Under the front of a desktop press's table, this cover carries the controls and hides the front feet. Measured from the bench and the middle of the table's front edge, the 300 mm wide table has its underside at 65.5 mm and M5 threads 11 mm back, 138 mm to each side; control centres are 33 mm up, with a 22 mm emergency stop 75 mm left, a 48 mm timer central, a 30.2 × 22.2 mm mains rocker 75 mm right, and a 22 mm start button on each end, 61 mm back and over 260 mm apart, its push taken by a bracket. The cover rises past 25 mm feet at 118 mm and 19 mm cups at 55 mm to each side, all 28 mm back, and supports a 184 mm wide electrics tray at 4.5 mm on two M4 studs, 12 mm back and 55 mm to each side; the cover's own earth lead goes on an M4 weld stud behind the panel, 42 mm right and 26 mm up; 300 are needed yearly.

Three outer faces carry controls, so one sheet is folded into a front panel 300 mm wide and two wings 80 mm deep. That puts the start buttons 300 mm apart. At 300 a year, laser cutting and folding need no press tool. DC01 folds cleanly, and steel can be earthed, which the mains rocker requires. The earth stud is welded to the bare sheet and masked from the paint, so it needs no hole and isn't in the program. A 1.52 mm sheet is enough, because brackets take the push on the start buttons.

The panel is 62.5 mm high and stops 3 mm above the bench. A 20 mm lip along its top screws to the table through 6 mm holes, which allow for folding errors. Notches of 30 mm diameter in that lip let the cover rise past the feet with 2.5 mm to spare. The lower lip carries the tray. It is 170 mm wide, which fits under the flat of the tray's floor and stays 20 mm clear of the feet.

Button holes are cut at 22.5 mm, since powder coating narrows them. The rocker's opening is 30.4 mm long, slightly over its nominal size, because the sheet is thicker than 1.5 mm.

The part in build123d (millimetres):

```python
"""Control housing. Panel with two wings and two lips; the origin is the middle of the panel's lower front edge."""

from build123d import *

PZ = (0, 0, 1)
SIDES = (-1, 1)
M3 = 3
M4 = 4
M5 = 5
M6 = 6
M8 = 8
CLEARANCE = {M3: 3.4, M4: 4.5, M5: 5.5, M6: 6.6, M8: 9}
PLATE_T = 9.53
SHEET_T, BEND_R = 1.52, 1.5
TABLE_W = 300
TABLE_TOP = 75
TABLE_FRONT = -85
TABLE_Z = TABLE_TOP - PLATE_T
FIXTURE_X, FIXTURE_Y = -57, 55
FRONT_FOOT_Y, REAR_FOOT_X, REAR_FOOT_Y = 118, 141, 124
EDGE_INSET = 11
CORNER_HOLE_Y = 138
FIXTURE_HOLES = [(FIXTURE_X, s * FIXTURE_Y) for s in SIDES]
FEET = [(x, s * y) for x, y in ((FIXTURE_X, FRONT_FOOT_Y), (REAR_FOOT_X, REAR_FOOT_Y)) for s in SIDES]
FRONT_FEET = FEET[:2]
HOUSING_HOLES = [(TABLE_FRONT + EDGE_INSET, s * CORNER_HOLE_Y) for s in SIDES]
HOUSING_L, HOUSING_Z, HOUSING_CORNER = 80, 3, 24
LIP_L, TOP_LIP_W, BOTTOM_LIP_W, RELIEF = 20, 288, 170, 2
LIP_NOTCH_D = 30
PANEL_Z, DEVICE_Y, BUTTON_X = 33, 75, -24
DEVICE_HOLE = 22.5
TIMER_CUT = 45.3
ROCKER_CUT_L = 30.2
ROCKER_CUT_W = 22.2
TRAY_STUDS = [(TABLE_FRONT + EDGE_INSET + 1, s * 55) for s in SIDES]


def folded(plane, points, thickness=SHEET_T, radius=BEND_R):
    """Section of folded sheet along its middle line."""
    with BuildSketch(plane) as sheet:
        with BuildLine():
            FilletPolyline(*points, radius=radius + thickness / 2)
        trace(line_width=thickness)
    return sheet.sketch


mid, half, height, bend = SHEET_T / 2, TABLE_W / 2 - SHEET_T / 2, TABLE_Z - HOUSING_Z, SHEET_T + BEND_R
level = PANEL_Z - HOUSING_Z
with BuildPart() as housing:
    extrude(folded(Plane.XY, [(HOUSING_L, -half), (mid, -half), (mid, half), (HOUSING_L, half)]), height, dir=PZ)
    with BuildSketch(Plane.XZ):
        Polygon((HOUSING_L - HOUSING_CORNER, 0), (HOUSING_L, 0), (HOUSING_L, HOUSING_CORNER), align=None)
        with Locations((BUTTON_X - TABLE_FRONT, level)):
            Circle(DEVICE_HOLE / 2)
    extrude(amount=TABLE_W, both=True, mode=Mode.SUBTRACT)
    # Lips for the table and the tray, each between two reliefs
    for edge, inward, width in ((height, -1, TOP_LIP_W), (0, 1, BOTTOM_LIP_W)):
        root = bend + 1
        with Locations((0, 0, edge)):
            Box(2 * bend, width + 2 * RELIEF, 2 * root, mode=Mode.SUBTRACT)
        lip = [(mid, edge + inward * root), (mid, edge + inward * mid), (LIP_L, edge + inward * mid)]
        extrude(folded(Plane.XZ, lip), width / 2, both=True)
    # The upper lip is notched to pass the front feet and the chip cups
    with Locations(*[(x - TABLE_FRONT, y, height) for x, y in FRONT_FEET + FIXTURE_HOLES]):
        Hole(LIP_NOTCH_D / 2, SHEET_T)
    with BuildSketch(Plane.YZ):
        with Locations((DEVICE_Y, level)):
            Circle(DEVICE_HOLE / 2)
        with Locations((0, level)):
            Rectangle(TIMER_CUT, TIMER_CUT)
        with Locations((-DEVICE_Y, level)):
            Rectangle(ROCKER_CUT_W, ROCKER_CUT_L + 0.2)  # longer in a panel over 1.5 thick
    extrude(amount=SHEET_T, mode=Mode.SUBTRACT)
    with Locations(*[(x - TABLE_FRONT, y, height) for x, y in HOUSING_HOLES]):
        Hole(CLEARANCE[M5] / 2 + 0.25, SHEET_T)
    with Locations(*[(x - TABLE_FRONT, y, SHEET_T) for x, y in TRAY_STUDS]):
        Hole(M4 / 2, SHEET_T)

result = housing.part
```
